Children will rest a pocket abacus on this piece, the rear half of its frame. Measure from the centre of the seam, x lengthwise, z to the rear.

The ABS front frame is 117 × 60 mm at the seam, corners 3 mm, with 1.2 mm outer and inner walls; the inner one encloses 108 × 51 mm. Its eight pegs, 1 × 2.2 mm and 4 mm long, taper 1° per face. They stand at (±22, ±27.75) and, turned 90°, at (±56.25, ±20).

Seven 3 mm rods lie along y in the seam, 14.7 mm apart about x = 0, to y = ±28.5. Their beads reach z = 6.98.

An ABS crossbar, 3 mm thick, lies at y = 11.7, its rear edge at z = 6.6. Its tongues reach x = ±56.5 and z = 2. A 30 N push along y would overstress it unless its middle is held.

The closed frame must never open. Yearly need: 100,000. Moulds open straight.

The shell closes the frame for good, so it is moulded in ABS and cemented to the front frame along the outer wall. A 0.3 mm groove at the seam takes spare cement. The pegs wedge in a 2.1 mm channel between the walls, 0.1 mm tight.

The panel starts at z = 7.25, clear of the beads by 0.27 mm, and is 1 mm thick. It lies 0.5 mm below the rim, so only the rim rests on the desk.

Two windows save plastic and leave a 25 mm web. Under it, two forks 0.9 mm thick straddle the crossbar at x = ±7.35, between the rods. They cut its free span from 108 to about 47 mm. Their slots flare toward the seam, so they guide the bar in and leave the mould freely.

Rod seats and tongue pockets also open at the seam. The gate is in the middle of the web, on a pad that stays 0.2 mm below the rim after the sprue is drilled off.

CAD program (CadQuery, mm):

```python
"""Back shell."""

import math

import cadquery as cq

LENGTH, WIDTH, CORNER = 117, 60, 3
BACK_DEPTH = 8.75
BORDER, INNER_CORNER = 4.5, 1  # from the outside to the bead field
WALL, ROOT, DRAFT = 1.2, 0.3, 1
EDGE = 0.5
REVEAL = 0.3  # shadow groove at the seam, which takes spare cement
GRIP = 0.1
RIM, RECESS, RECESS_CORNER, STEP_ANGLE, STEP_BLEND = 3.8, 0.5, 2, 45, 1
PANEL = 1
WINDOW_L, WINDOW_W, WINDOW_CORNER, WINDOW_EDGE, WEB = 33.5, 41.5, 10.5, 0.4, 25
GATE_D, GATE_H, DIMPLE_D, DIMPLE_H = 2.5, 0.3, 2.2, 0.65
FORK_T, FORK_L, FORK_H, FORK_FLARE = 0.9, 9, 2.5, 8  # short, so that they draw no sink lines down the web
PANEL_Z = BACK_DEPTH - RECESS - PANEL
GATE_Z = BACK_DEPTH - RECESS + GATE_H
RODS, PITCH, ROD_D = 7, 14.7, 3
ROD_L = 57
SEAT_D = ROD_D + 0.1
BEAM_Y, BEAM_T = 11.7, 3
BEAM_H = 13.2
BEAM_GAP = 0.5
BEAM_L = LENGTH - 2 * (BORDER + BEAM_GAP)
TONGUE_L = 3
TONGUE_BACK = 2


def rounded(length, width, corner):
    """Rectangle with rounded corners."""
    return cq.Sketch().rect(length, width).vertices().fillet(corner).reset()


def frame_half(depth, roof, roof_r, pocket):
    """Outer and inner wall on the seam at z = 0, with the rod seats and the pockets for the beam."""
    half = (
        cq.Workplane("XY")
        .placeSketch(rounded(LENGTH, WIDTH, CORNER))
        .extrude(depth, taper=DRAFT)
        .faces(">Z").edges().fillet(EDGE)
    )

    # Groove between the walls, narrower towards its root
    groove_h = depth - WALL
    spread = groove_h * math.tan(math.radians(DRAFT))
    core = (
        cq.Workplane("XY", origin=(0, 0, groove_h))
        .placeSketch(
            rounded(
                LENGTH - 2 * (BORDER - WALL) + 2 * spread,
                WIDTH - 2 * (BORDER - WALL) + 2 * spread,
                INNER_CORNER + WALL + spread,
            )
        )
        .extrude(-groove_h, taper=DRAFT)
    )
    groove = (
        cq.Workplane("XY")
        .placeSketch(rounded(LENGTH - 2 * WALL, WIDTH - 2 * WALL, CORNER - WALL))
        .extrude(groove_h, taper=DRAFT)
        .cut(core)
        .faces(">Z").edges().fillet(ROOT)
    )

    # Bead field
    field = (
        cq.Workplane("XY")
        .placeSketch(rounded(LENGTH - 2 * BORDER, WIDTH - 2 * BORDER, INNER_CORNER))
        .extrude(roof, taper=DRAFT)
        .faces(">Z").edges().fillet(roof_r)
    )

    # Half-round rod seats
    seats = (
        cq.Workplane("XZ")
        .rarray(PITCH, 1, RODS, 1)
        .circle(SEAT_D / 2)
        .extrude(ROD_L / 2, both=True)
    )

    # Pockets that grip the tongues
    pockets = (
        cq.Workplane("XY", origin=(0, BEAM_Y, 0))
        .rect(BEAM_L + 2 * TONGUE_L, BEAM_T - GRIP)
        .extrude(pocket)
        .faces(">Z").edges("|X").fillet(ROOT)
    )
    return half.cut(groove).cut(field).cut(seats).cut(pockets)


shell = frame_half(BACK_DEPTH, PANEL_Z, ROOT, TONGUE_BACK)

# Shadow groove
reveal = (
    cq.Workplane("XY")
    .rect(LENGTH, WIDTH)
    .extrude(REVEAL)
    .cut(
        cq.Workplane("XY")
        .placeSketch(rounded(LENGTH - 2 * REVEAL, WIDTH - 2 * REVEAL, CORNER - REVEAL))
        .extrude(REVEAL)
    )
)
shell = shell.cut(reveal)

# Sloping step from the rim down to the panel, with a cove at its foot
recess = (
    cq.Workplane("XY", origin=(0, 0, BACK_DEPTH))
    .placeSketch(rounded(LENGTH - 2 * RIM, WIDTH - 2 * RIM, RECESS_CORNER))
    .extrude(-RECESS, taper=STEP_ANGLE)
    .faces("<Z").edges().fillet(STEP_BLEND)
)
shell = shell.cut(recess)

# Windows
windows = (
    cq.Workplane("XY", origin=(0, 0, PANEL_Z))
    .rarray(WEB + WINDOW_L, 1, 2, 1)
    .placeSketch(rounded(WINDOW_L, WINDOW_W, WINDOW_CORNER))
    .extrude(PANEL)
)
window_x, window_y = WEB / 2 + WINDOW_L + 1, WINDOW_W / 2 + 1
panel_top = PANEL_Z + PANEL
shell = (
    shell.cut(windows)
    .edges(
        cq.selectors.BoxSelector(
            (-window_x, -window_y, panel_top - 0.1),
            (window_x, window_y, panel_top + 0.1),
            boundingbox=True,
        )
    )
    .fillet(WINDOW_EDGE)
)

# Gate pad, with the dimple where the sprue is drilled off
gate = (
    cq.Workplane("XY", origin=(0, 0, BACK_DEPTH - RECESS))
    .circle(GATE_D / 2)
    .extrude(GATE_H, taper=DRAFT)
)
dimple = cq.Workplane(
    obj=cq.Solid.makeCone(0, DIMPLE_D / 2, DIMPLE_H, pnt=cq.Vector(0, 0, GATE_Z - DIMPLE_H))
)
shell = shell.union(gate).cut(dimple)

# A fork on each side of the middle rod rests on the beam and steadies it
forks = (
    cq.Workplane("XY", origin=(0, BEAM_Y, PANEL_Z))
    .pushPoints([(-PITCH / 2, 0), (PITCH / 2, 0)])
    .rect(FORK_T, FORK_L)
    .extrude(-FORK_H, taper=DRAFT / 2)
)
fork_x, fork_y = PITCH / 2 + FORK_T, FORK_L / 2 + 0.5
shell = (
    shell.union(forks)
    .edges(
        cq.selectors.BoxSelector(
            (-fork_x, BEAM_Y - fork_y, PANEL_Z - 0.1),
            (fork_x, BEAM_Y + fork_y, PANEL_Z + 0.1),
            boundingbox=True,
        )
    )
    .fillet(ROOT)
)
flare = FORK_H * math.tan(math.radians(FORK_FLARE))
slot = (
    cq.Workplane("YZ", origin=(0, BEAM_Y, BEAM_H / 2))
    .polyline(
        [
            (-BEAM_T / 2, 0),
            (BEAM_T / 2, 0),
            (BEAM_T / 2 + flare, -FORK_H),
            (-BEAM_T / 2 - flare, -FORK_H),
        ]
    )
    .close()
    .extrude(WEB / 2, both=True)
)
shell = shell.cut(slot)

result = shell
```
